The camera in a drone's ball housing is fitted together with the housing's side cover. Design the cover. Origin at the ball's centre, x along the tilt axis, mm.
- It closes a round recess, 88.4 across, from x = -34.5 to -30.5. The camera goes in through an opening in the recess's floor, from y = -40 to 31 and z = -23 to 23. The yoke's cheek is at x = -36.
- Screws into the ball: 2.2 tapping, from outside, at (y, z) = (8, ±37) and (39, 0). Their heads may not stand proud.
- Bearing 5 x 11 x 5 on the axis, from x = -34.5 inward. Its outer ring is glued in and carries half of the ball.
- Camera, 130 g: its flat side is at x = -15, with two M2.5 threads at (18, ±12). The screws are 6 long.
- Landings at 3 g; the picture must not shake.
- 100 a year.

The cover carries both the camera and one end of the tilt axis, so one stiff piece should locate them. At 100 a year I print it in PA12 powder. Printing alone isn't exact enough for a bearing, so its seat is bored afterwards to 11.1 mm, which leaves room for glue.

The disc is 88 mm wide and 4 mm thick. The bearing is 5 mm wide, so an 18 mm boss behind the disc deepens the seat and leaves a shoulder with a 9 mm hole. The shoulder touches only the outer ring.

Two 10 mm posts reach 15.5 mm inward to the camera. Deep counterbores let the short screws sit near its face, with 3 mm of plastic under each head and 3 mm of thread in the camera. At 3 g the camera weighs only 3.8 N, so the posts are sized for stiffness.

The three edge screws sit in 2 mm counterbores, so their heads stay clear of the yoke.

A plain disc doesn't quite close the ball. The opening is cut in from the ball's side and notches the recess's rim too: its two front corners lie 46.1 mm from the axis and the disc's rim only 44 mm, so a gap up to 2.1 mm wide would let dust and water in at each. Two small lugs on the disc therefore fill these corners. They are as thick as the disc and have 0.2 mm of play, as it has in its recess. A smear of silicone seals the slit round each lug, and peels off for service.

The part in build123d (millimetres):

```python
"""Ball side."""

from typing import NamedTuple
from build123d import *

X = Vector(1, 0, 0)
PITCH = {2.5: 0.45, 3: 0.5, 4: 0.7, 5: 0.8, 6: 1.0, 8: 1.25}  # metric coarse threads
CLEAR = {2.5: 2.9, 3: 3.4, 4: 4.5, 5: 5.5, 6: 6.6}  # clearance holes
BALL_HALF = 34.5
SIDE_D = 88
SIDE_T = 4
SIDE_SCREWS = [(8, 37), (8, -37), (39, 0)]
CAMERA_BODY = (30, 36, 42)
CAMERA_SCREWS = [(18, 12), (18, -12)]
CAMERA_PORT = (-40, 31, 46)  # the ball's opening: its ends on y, its width on z
LUG_PLAY = 0.2
IDLER_OD = 11
IDLER_W = 5
GLUE_GAP = 0.1


class Bore(NamedTuple):
    """A hole from a point along a direction. kind: drill, ream, tap or flat (a counterbore or spot face)."""
    at: Vector
    along: Vector
    d: float
    depth: float
    kind: str = "drill"


def pilot_depth(hole):
    """How deep the tap drill goes: two pitches past the thread."""
    return hole.depth + 2 * PITCH[hole.d]


def drill(holes):
    """Cuts the holes out of the part that is being built."""
    cutters = []
    for hole in holes:
        plane = Plane(hole.at, z_dir=hole.along)
        cutters.append(Solid.make_cylinder(hole.d / 2, hole.depth, plane))
        if hole.kind == "tap":
            cutters[-1] = cutters[-1].fuse(Solid.make_cylinder((hole.d - PITCH[hole.d]) / 2, pilot_depth(hole), plane))
    add(cutters, mode=Mode.SUBTRACT)


def rod(at, along, d, length, mode=Mode.ADD):
    add(Solid.make_cylinder(d / 2, length, Plane(at, z_dir=along)), mode=mode)


GM_GRIP = 3
BALL_SEAT = SIDE_T - BALL_HALF

face = -CAMERA_BODY[0] / 2
with BuildPart() as side:
    rod(X * -BALL_HALF, X, SIDE_D, SIDE_T)
    front, width = CAMERA_PORT[0] + LUG_PLAY, CAMERA_PORT[2] - 2 * LUG_PLAY
    add(Solid.make_box(SIDE_T, 10, width, Plane((-BALL_HALF, front, -width / 2))))  # its corners are lugs that fill the opening's, past the disc's rim
    rod(X * BALL_SEAT, X, IDLER_OD + 7, 4)
    for y, z in CAMERA_SCREWS:
        rod((BALL_SEAT, y, z), X, 10, face - BALL_SEAT)
        drill([Bore(Vector(-BALL_HALF, y, z), X, CLEAR[2.5], BALL_HALF), Bore(Vector(-BALL_HALF, y, z), X, 5.5, BALL_HALF + face - GM_GRIP)])
    drill([Bore(X * -BALL_HALF, X, IDLER_OD + GLUE_GAP, IDLER_W), Bore(X * -BALL_HALF, X, IDLER_OD - 2, 10)])
    drill([Bore(Vector(-BALL_HALF, y, z), X, d, depth) for y, z in SIDE_SCREWS for d, depth in ((2.6, SIDE_T), (5, 2))])

result = side.part
```
